Each drive wheel of an 80 kg disinfection robot hangs on a sprung part that slides vertically, and 600 of these are needed a year. Measured from the wheel's axis, it grips the last 36 mm of a fixed 20 mm axle with horizontal flats 15.85 apart, closed from below by an 8 mm clamp bar with M6 x 20 screws 33 apart; it holds two linear ball bushes, 28 in diameter and 70 long, upright 44 ahead and behind with their lower ends 2 above the axis, and seats two 22 mm coil springs 14 ahead and behind, 19 above it. The tyre's middle lies 61 outboard of the bushes and brings up to 400 N and 12 N m of drive torque, and at full droop whatever hangs below the bushes enters a chassis opening 58 mm long.

The tyre's 400 N at 61 mm tries to tilt this part with 24 N m, so both bushes are held over their full 70 mm. I mill it from 6061-T6 flat bar and bore both seats in one set-up, because bushes out of parallel would bind on their posts.

A block 124 x 36 mm leaves 4 mm of metal round each 28 mm bore. Below it a lug, 52 long and 8 deep, reaches 6 mm below the axle's middle and clears the chassis opening by 3 mm at each end.

The axle lies in a channel 20.1 wide and 13.9 deep. Its lower flat stands 1.9 mm out, so the clamp bar presses on the axle and not on the block. The M6 screws then have 10 mm of thread.

The springs stand in pockets 24 wide and 53 deep, which guide them and save height. Between pocket floor and channel 11 mm remains.

The model, in CadQuery:

```python
"""Wheel carrier, upright. z = 0 is the lug's underside, 6 below the wheel's axis; constants ending in _Z or _TOP are heights above the floor."""

import cadquery as cq

WHEEL_D = 170
AXLE_Z = WHEEL_D / 2
INNER_BEARING = (20, 32, 7)
AXLE_FLATS = 15.85
TRAVEL, DROOP = 10, 18  # up and down; a 15 sill under the front castors takes 11.6 of the droop
GUIDE_PITCH = 88
BUSH_D, BUSH_L = 28, 70  # long linear ball bush
BUMP_T, REBOUND_T = 5, 3
CARRIER_L, CARRIER_W, LUG_H, LEAD_IN = 124, 36, 8, 0.4
CARRIER_H = LUG_H + BUSH_L
CLAMP_L = 52
CLAMP_PITCH = 33
CLAMP_THREAD = 18
SPRING_L = 70
SPRING_PITCH, SPRING_POCKET, SPRING_SEAT = 28, 24, 2
CHASSIS_Z = 61
CHASSIS_T = 5
CHASSIS_TOP = CHASSIS_Z + CHASSIS_T
CARRIER_Z = CHASSIS_TOP + REBOUND_T + DROOP - LUG_H
GUIDE_TOP = CARRIER_Z + CARRIER_H + TRAVEL + BUMP_T
SPRING_Z = GUIDE_TOP + SPRING_SEAT - SPRING_L

GUIDE_HOLES = [(s * GUIDE_PITCH / 2, 0) for s in (-1, 1)]
CLAMP_HOLES = [(s * CLAMP_PITCH / 2, 0) for s in (-1, 1)]
SPRING_HOLES = [(s * SPRING_PITCH / 2, 0) for s in (-1, 1)]
CHANNEL = (INNER_BEARING[0] + 0.1, AXLE_Z + AXLE_FLATS / 2 - CARRIER_Z)  # width, depth

result = (
    cq.Workplane("XY")
    .rect(CLAMP_L, CARRIER_W)
    .extrude(LUG_H)
    .faces(">Z")
    .workplane()
    .rect(CARRIER_L, CARRIER_W)
    .extrude(BUSH_L)
    .faces(">Z")
    .workplane()
    .pushPoints(GUIDE_HOLES)
    .hole(BUSH_D, BUSH_L)
    .faces(">Z")
    .workplane()
    .pushPoints(SPRING_HOLES)
    .hole(SPRING_POCKET, CARRIER_Z + CARRIER_H - SPRING_Z)
    .faces(">Z")
    .edges("%CIRCLE")
    .chamfer(LEAD_IN)
    .copyWorkplane(cq.Workplane("XY"))
    .rect(CHANNEL[0], CARRIER_W)
    .cutBlind(CHANNEL[1])
    .copyWorkplane(cq.Workplane("XY"))
    .pushPoints(CLAMP_HOLES)
    .circle(6 / 2)
    .cutBlind(CLAMP_THREAD)
)
```
